A crank drives the displacers of a helium refrigerator with more side force than its motor's bearings should take. This part holds two bearings for the crank and centres the motor. Distances run forward from the motor's face.

- Motor: pilot 73 mm across and 2 mm high; four M5 screws on a 69.6 mm square pass into the housing.
- Housing: 111 mm counterbore with its floor at 6 mm. Beyond lies a crankcase reaching 34 mm to each side of the axis, 32 mm above and 34.5 mm below.
- Bearings: two 6006, 55 mm outside and 13 mm wide, from 8 to 34 mm, fitted with the crank from the motor side.
- Crank web: 37 mm across, from 34 to 38 mm. The yoke starts at 39 mm.
- Crank roller: already on its pin when the crank goes in; it reaches 23.5 mm from the axis.
- Load: 500 N across the axis at 45 mm, up and down twice a second.
- Helium must pass between crankcase and motor space, through channels 48 mm above and below the axis.
- 300 a year.

The load hangs in front of both bearings. The front one therefore bears 500 × 30.5 / 13 = 1,170 N, and the carrier passes the load to the housing so that the motor gives only torque.

I turn it from 6061 bar and drill it. The bearing bore and the 73.05 mm recess for the motor's pilot both open to the back, so one chucking makes them concentric. The 110.9 mm rim centres the whole in the housing, and its 6 mm plate is clamped under the motor by the motor's own screws.

The nose is 63 mm across, which leaves 0.5 mm to the crankcase roof and 4 mm of wall round the bearings. At the circlip groove 2.5 mm remain, where bending makes only 500 × 39 / 6,900 = 2.8 MPa.

A 2 mm lip stops the bearings in front, and a circlip holds them from behind. The lip's 49 mm bore clears the crank's web, and lets the roller through with 1 mm to spare. Two 5.5 mm holes let helium through.

The part in build123d (millimetres):

```python
"""Bearing carrier."""

from math import cos, radians, sin
from build123d import *

CLEAR = {3: 3.4, 4: 4.5, 5: 5.5, 6: 6.6, 10: 11}
EDGE = 0.5
BREATHER_R = 48
MOTOR_X = -45
MOTOR_PILOT = 73
PILOT_H = 2.5
MOTOR_SCREWS = [(y, z) for y in (-34.8, 34.8) for z in (-34.8, 34.8)]  # NEMA 34
CARRIER_D, CARRIER_T, CARRIER_NOSE_D, CARRIER_LIP_D, CARRIER_LIP = 111, 6, 63, 49, 2  # holds the crank's bearings and centres the motor
CRANK_X = -7
WEB_T = 4
MAIN_D = 55
MAIN_W = 13
MAIN_X = CRANK_X - WEB_T - 2 * MAIN_W
CARRIER_CLIP_D = 58
CARRIER_CLIP_T = 2
CARRIER_BACK, CARRIER_FLOOR = MAIN_X - MOTOR_X, MAIN_X - MOTOR_X + 2 * MAIN_W
CARRIER = [(MOTOR_PILOT + 0.05, 0, 0.3), (CARRIER_D - 0.1, 0, 0.3), (CARRIER_D - 0.1, CARRIER_T, EDGE), (CARRIER_NOSE_D, CARRIER_T),
           (CARRIER_NOSE_D, CARRIER_FLOOR + CARRIER_LIP, EDGE), (CARRIER_LIP_D, CARRIER_FLOOR + CARRIER_LIP), (CARRIER_LIP_D, CARRIER_FLOOR),
           (MAIN_D, CARRIER_FLOOR), (MAIN_D, PILOT_H, EDGE), (MOTOR_PILOT + 0.05, PILOT_H)]
CARRIER_GROOVE = (CARRIER_CLIP_D, CARRIER_BACK - CARRIER_CLIP_T - 0.15, CARRIER_BACK)


def polar(r, angle, centre=(0, 0)):
    return centre[0] + r * cos(radians(angle)), centre[1] + r * sin(radians(angle))


def circle_of(count, pcd, start=0, centre=(0, 0)):
    return [polar(pcd / 2, start + 360 * k / count, centre) for k in range(count)]


BREATHERS = circle_of(2, 2 * BREATHER_R, 90)


def chamfered(outline):
    """The corners of a half section as (radius, z), with its chamfers cut."""
    points, corners = [Vector(p[0] / 2, p[1]) for p in outline], []
    for k, p in enumerate(points):
        sides = (points[k - 1], points[(k + 1) % len(points)])
        corners += [p + (q - p).normalized() * outline[k][2] for q in sides] if len(outline[k]) > 2 else [p]
    return [(p.X, p.Y) for p in corners]


def turned(outline, mode=Mode.ADD):
    revolve(Face(Wire.make_polygon([(r, 0, z) for r, z in chamfered(outline)])), Axis.Z, mode=mode)


def grooved(*grooves, open_to=200):
    for d, low, high in grooves:
        turned([(d, low), (open_to, low), (open_to, high), (d, high)], Mode.SUBTRACT)


with BuildPart() as carrier:
    turned(CARRIER)
    grooved(CARRIER_GROOVE, open_to=0)
    with Locations(MOTOR_SCREWS + BREATHERS):
        Hole(CLEAR[5] / 2)

result = carrier.part
```
